- Axle for a planet gear, and the inner raceway of its needle rollers.
- Datum: the carrier's motor-side face, from which the pin goes in. Nothing may stand out of this face.
- Carrier: steel, with a first cheek from 0 to 11, a window to 37.3, then a second cheek with a hole that ends on a floor at 44. Both holes are bored to suit the pin, and only the second is to grip it. A 5 mm hole through the floor lets out the air and takes a drift.
- Gear: 24 wide, mid-window, with a 19.51 bore. Rollers are 4 mm in diameter, in a full row, with 0.01 play.
- Load 4.3 kN at peak, spread over the gear's width and reversing, with grease at up to 90 °C.
- A gearbox has three, so 4,500 are needed a year.

The roller row sets the diameter: 19.51 - 2 × 4 - 0.01 = 11.5. As a simple beam over the 26.3 window, the pin sees 4,333 × (26.3/4 - 24/8) = 15.5 Nm, or about 104 MPa, so a solid pin has ample strength.

Rolling contact decides the material. The pin is 100Cr6, turned, hardened through and ground. It keeps one diameter from end to end, so it can be ground centreless in quantity, to 0/-0.006. The tight fit comes from a smaller hole in the second cheek.

It is 43.5 long, and therefore ends 0.5 below the carrier's face when it meets the floor. A taper 1 mm long and 0.5 deep leads it into the press fit. Of the 6.7 mm hole, 5.7 then grips. That is only half a diameter, so the fit needs close limits to resist rocking. The other end has a 0.5 chamfer.

The model, in build123d:

```python
"""Planet pin, along z. Its motor-side end is at z = 0, which lies 0.5 inside the carrier's face."""

from build123d import *

EDGE = 0.5
PIN_D = 11.5
PIN_L = 43.5
PIN_LEAD_L = 1
PIN_OUTSIDE = [(PIN_D, 0, EDGE), (PIN_D, PIN_L - PIN_LEAD_L), (PIN_D - PIN_LEAD_L, PIN_L)]


def half_section(outside, bore=None):
    """The face between two turned outlines, with their chamfers and radii."""
    corners = outside + (bore or [(0, outside[0][1]), (0, outside[-1][1])])[::-1]
    with BuildSketch(Plane.XZ) as section:
        Polygon(*[(d / 2, z) for d, z, *_ in corners], align=None)
        for d, z, size in (c for c in corners if len(c) == 3):
            corner = section.vertices().sort_by_distance((d / 2, z, 0))[0]
            chamfer(corner, size) if size > 0 else fillet(corner, -size)
    return section.sketch


with BuildPart() as pin:
    revolve(half_section(PIN_OUTSIDE))

result = pin.part
```
